A glass condenser is held against a vacuum seal on the evaporator's head, and must come off by hand. Design the nut. Distances are from the end of the head's threaded boss, positive toward the condenser.

- Boss: outside thread 68 x 2 mm, from 0 back to -11 mm. The head's flat face is at -15 mm.
- Glass flange: 51 mm across, seal face at -4 mm, back edge at 1.1 mm. The neck behind it is 44 mm across, the bore 38 mm.
- Seal: its flat face is 46 mm across, with an O-ring round it.
- The glass is in one piece and wider at its other end, so the nut must go on over the flange.
- A steel spring ring, 6 mm thick, is then stretched onto the neck, centred at 4.5 mm. It passes the nut's push to the flange.
- The glass hangs out sideways with a moment of about 3 N m.
- Hand torque about 3.5 N m; solvent vapour about.
- 1,000 a year.

The nut has to pass the flange and yet push on it. Its mouth is 51.8 mm, just over the flange, and the spring ring fills the difference. Inside, a 45 degree cone bears on the ring, pressing it inward on the neck and forward on the flange at once.

With friction of 0.2 in the thread and on the cone, 3.5 N m gives about 230 N of clamping. The glass would tip over the seal's 23 mm edge only at about 5.3 N m, but the flange starts to part from the seal at the top sooner. It bears between 19 and 23 mm radius, which gives a lever of (23² + 19²) / (4 x 23) = 9.7 mm, and so 2.2 N m. That is less than the hanging moment: the nut alone holds the glass on, but doesn't keep the face shut all round. Full vacuum adds about 165 N over the 46 mm circle and raises the limit to 3.8 N m. Until about half vacuum is reached, the O-ring has to bridge the gap. The thread engages over the boss's full 11 mm, five and a half turns.

Twelve flats, 78 mm across the corners, give a wet hand its hold. The wall outside the thread is about 3.7 mm, and a groove in the front face keeps the thick corner near that figure. Glass-filled polypropylene stands the vapour and creeps less than plain. It is moulded on an unscrewing core.

CAD program (build123d, mm):

```python
"""Condenser nut. The end of the head's boss is at z = -62, and the condenser lies toward -z."""

from math import radians, sin, tan
from build123d import *

CUT = Mode.SUBTRACT
NUT_THREAD = (68, 2)
UNION_FACE = -73
UNION_END = -51
UNION_R = 39
UNION_WALL = 3.5
FLANGE_R = 25.5


def section(points):
    """A closed outline. (u, v) is a corner, (u, v, R) a rounded corner, (u, v, um, vm) an arc through (um, vm)."""
    marks = []
    for i, p in enumerate(points):
        here = Vector(p[:2])
        if len(p) == 3:
            a, b = ((Vector(q[:2]) - here).normalized() for q in (points[i - 1], points[(i + 1) % len(points)]))
            half = radians(a.get_angle(b)) / 2
            marks += [(here + a * p[2] / tan(half), None), (here + b * p[2] / tan(half), here + (a + b).normalized() * p[2] * (1 / sin(half) - 1))]
        else:
            marks.append((here, Vector(p[2:]) if len(p) == 4 else None))
    ends = zip(marks[-1:] + marks, marks)
    return Face(Wire([Edge.make_line(a, b) if mid is None else Edge.make_three_point_arc(a, mid, b) for (a, _), (b, mid) in ends]))


def turned(points):
    """An (r, z) outline revolved about z."""
    with BuildPart() as body:
        with BuildSketch(Plane.XZ):
            add(section(points))
        revolve()
    return body.part


def filled(profile):
    """All that lies between an open profile and the axis."""
    return turned([(0, profile[0][1])] * (profile[0][0] > 0) + profile + [(0, profile[-1][1])] * (profile[-1][0] > 0))


r, ceiling = NUT_THREAD[0] / 2, UNION_FACE + UNION_WALL
with BuildPart() as nut:
    with BuildSketch(Plane.XY.offset(UNION_END)):
        RegularPolygon(UNION_R, 12, rotation=15)
    extrude(amount=UNION_FACE - UNION_END, taper=1)
    add(filled([(UNION_R - 4, UNION_FACE), (UNION_R + 1, UNION_FACE + 5), (UNION_R + 1, UNION_END)]), mode=Mode.INTERSECT)
    add(filled([(FLANGE_R + 1.5, UNION_FACE), (FLANGE_R + 0.4, UNION_FACE + 1), (FLANGE_R + 0.4, ceiling - 0.35), (r - 3.5, ceiling + 4.25), (r, ceiling + 4.25), (r, UNION_END)]), mode=CUT)
    add(turned([(30.5, UNION_FACE), (33, UNION_FACE), (32.8, UNION_FACE + 3.5), (30.7, UNION_FACE + 3.5)]), mode=CUT)

result = nut.part
```
